In a 60 A, 600 V knife switch, the moving conductor of each pole is carried by a moulded rotor and swings 50 degrees. It passes through a slot 14.3 x 3.3 mm across the rotor's 28 mm hub; measured from the rotor's axis, the line jaw grips it from 42 to 60 mm on one side, and on the other a second contact spans 15 to 33 mm and must never lose it. Arc plates beyond the jaw leave room out to 65 mm, and the last point to part must be the outer end, beneath them; 6,000 a year, good for 10,000 operations.

Copper, 14 x 3 mm, fills the rotor's slot and carries 60 A easily. The outline is all that matters, so it is blanked from sheet, tumbled to round its edges for the jaws, and silver plated.

The switching end reaches 62 mm from the axis, 2 mm past the jaw and 3 mm short of the arc room's limit. Its jaw-side edge is cut back by up to 4 mm over the jaw's inner end, at 42 mm. The inner part therefore leaves first, and the tip breaks last. The narrowest section is 10 x 3 = 30 mm², or 2 A/mm².

The other end widens into a fan of 29 mm radius around the hub, so some of it stays in the second contact through all 50 degrees. The fan also stops the blade as it is pushed through the slot.

A 3 mm hole just outside the hub, on the switching side, takes a pin that keeps it there.

The part in OpenSCAD (millimetres):

```openscad
// Blade. Its fan-shaped tail never leaves the pivot contact; its edge is relieved over the jaw's inner end, so that the tip makes first and breaks last, under the arc plates.

$fn = 96;

PLATE = 3;
PLAY = 0.3;
ROTOR_X = 142;
HUB_D = 28;
SWING = 50;
SPRING_PIN = [3, 14];
BLADE_L = 62;
BLADE_W = 14;
BLADE_TAIL = 29;
BLADE_RELIEF = 4;
CONTACT_W = 18;
JAW_X = 91;

SPRING_PIN_AT = (HUB_D + SPRING_PIN[0] + PLAY) / 2;
CORNER_R = 3;
eps = 0.01;

function polar(r, angle) = [r * cos(angle), r * sin(angle)];

module tail() {
    intersection() {
        circle(BLADE_TAIL);
        polygon([
            [0, 0],
            polar(2 * BLADE_TAIL, -SWING - 15),
            [2 * BLADE_TAIL, -2 * BLADE_TAIL],
            [2 * BLADE_TAIL, BLADE_W / 2],
            [0, BLADE_W / 2]
        ]);
    }
}

module bar() {
    translate([-BLADE_L, -BLADE_W / 2])
        square([BLADE_L + HUB_D / 2 + 1, BLADE_W]);
}

module relief() {
    polygon([
        [5 - BLADE_L, BLADE_W / 2],
        [JAW_X + CONTACT_W / 2 - ROTOR_X, BLADE_W / 2 - BLADE_RELIEF],
        [-BLADE_TAIL, BLADE_W / 2],
        [-BLADE_TAIL, BLADE_W / 2 + eps],
        [5 - BLADE_L, BLADE_W / 2 + eps]
    ]);
}

// Rounds outer and inner corners alike
module rounded(r) {
    offset(r = r) offset(r = -2 * r) offset(delta = r) children();
}

module blade() {
    linear_extrude(PLATE, center = true)
        difference() {
            rounded(CORNER_R)
                difference() {
                    union() {
                        tail();
                        bar();
                    }
                    relief();
                }
            // The tail clears the hub; the bar runs through it
            difference() {
                circle((HUB_D + PLAY) / 2);
                bar();
            }
            translate([-SPRING_PIN_AT, 0])
                circle(SPRING_PIN[0] / 2);
        }
}

blade();
```
